- Job: the lowest side member of a walking frame for rehabilitation. It joins the frame's posts to the casters on one side.
- Datum: the axis of the main upright; distances run fore and aft.
- Above it, three posts of 35 mm round tube are welded on: the main upright at 0, a rear upright 225 mm behind and a front post 615 mm ahead. The posts are closed at their upper ends.
- Below it, two caster plates, 94 mm long and 80 mm wide, are welded on. Their centres are 798 mm ahead and 266 mm behind, their top faces 150 mm above the floor.
- Load: 900 N for each side, at worst all at the main upright, with up to 225 Nm that tilts this upright forward.
- Indoor use, wiped with disinfectant.
- 200 a year.

The load stands between two casters 1,064 mm apart, so this is a beam: 900 × 798 × 266 / 1,064 gives 180 Nm. The upright's tilt adds 225 × 798 / 1,064 = 169 Nm just ahead of it. A 35 × 1.5 mm round tube has a section modulus of 1,268 mm³ and sees 275 MPa at worst, inside the 355 MPa of S355. Using the posts' own diameter also means that one saddle shape fits every joint.

The tube is sawn to 1,152 mm. It then runs almost the full length of both caster plates, which gives long welds beside each caster.

Closed posts would trap hot gas during welding and blow through the last of the bead. I drill a 4 mm hole in the rail's upper wall under each post, at 615 mm ahead, 0 and 225 mm behind, so all three breathe into the rail and out at its open ends. After welding, the rail is powder coated with the frame.

CAD program (CadQuery, mm):

```python
"""Base rail."""

import cadquery as cq

TUBE_D = 35
TUBE_WALL = 1.5
VENT_D = 4
RAIL_FRONT = -840
RAIL_REAR = 312
POST_Y = -615
REAR_Y = 225

vents = (
    cq.Workplane("XY")
    .pushPoints([(0, y) for y in (POST_Y, 0, REAR_Y)])
    .circle(VENT_D / 2)
    .extrude(TUBE_D)
)

result = (
    cq.Workplane("XZ", origin=(0, RAIL_REAR, 0))
    .circle(TUBE_D / 2)
    .circle(TUBE_D / 2 - TUBE_WALL)
    .extrude(RAIL_REAR - RAIL_FRONT)
    .cut(vents)
)
```
